Two posts join the pivot plates of an aircraft's rotor arms to its main frames. The datum is the middle of a post's lower end, with x outboard, y aft and z up.

- Plates bear on both ends, at z 0 and 48. Each has M4 clearance holes at x -6.5, y ±7, and a 5 mm dowel at x -6.5, y 0.
- The dowels set the two plates' holes in line with each other.
- Plywood frames lie against the post at y ±12.7, with M4 clearance holes at x 6, z 12 and 36.
- Gear wheels 75 mm across turn about x -20, y ±50, between z 42 and 46.
- Worst load: 560 N upward, with full thrust on one side of the aircraft only.
- Light weight matters. 120 a year.

The frames stand 25.4 mm apart, which is a stock size of square bar. I cut 6061 bar to 48 mm, so its sides need no milling. Its corners pass the gear wheels by 0.5 mm.

Alignment decides the rest. One hole is reamed from end to end at 4.98 mm, and a dowel is pressed into each end. Both plates then hang on the same axis.

The ends have M4 threads 10 mm deep. Two cross holes, drilled in a jig, take the frame screws from both sides. Four screws share 560 N, or 140 N each.

The metal itself is hardly loaded, so a 16 mm cross window and a 9 mm lengthwise bore lighten it. At the window 9.4 x 25.4 mm remains, and sees 2.3 MPa.

The model, in CadQuery:

```python
"""Pivot post."""

import cadquery as cq

POST = 25.4
CLEVIS = (216, 264)
POST_SCREWS, FRAME_SCREWS = [(-6.5, 7), (-6.5, -7)], [(6, 12), (6, 36)]  # in the post's ends; in its sides
DOWEL, DOWEL_X = (5, 10), POST_SCREWS[0][0]  # one in each end of each post, in one reamed hole: they line up the two plates' pivot holes

DOWEL_SEAT = DOWEL[0] - 0.02
POST_HIGH, POST_THREAD, POST_WINDOW, POST_BORE = CLEVIS[1] - CLEVIS[0], 10, 16, (9, 4)  # the bore lightens it: diameter, x

bottom_screws = cq.Workplane("XY").pushPoints(POST_SCREWS).circle(4 / 2).extrude(POST_THREAD)
top_screws = bottom_screws.translate((0, 0, POST_HIGH - POST_THREAD))
frame_screws = cq.Workplane("XZ").pushPoints(FRAME_SCREWS).circle(4 / 2).extrude(POST, both=True)
window = cq.Workplane("YZ").center(0, POST_HIGH / 2).circle(POST_WINDOW / 2).extrude(POST, both=True)
dowel_seat = cq.Workplane("XY").center(DOWEL_X, 0).circle(DOWEL_SEAT / 2).extrude(POST_HIGH)
post_bore = cq.Workplane("XY").center(POST_BORE[1], 0).circle(POST_BORE[0] / 2).extrude(POST_HIGH)

post = (
    cq.Workplane("XY")
    .box(POST, POST, POST_HIGH, centered=(True, True, False))
    .cut(bottom_screws)
    .cut(top_screws)
    .cut(frame_screws)
    .cut(window)
    .cut(dowel_seat)
    .cut(post_bore)
)

result = post
```
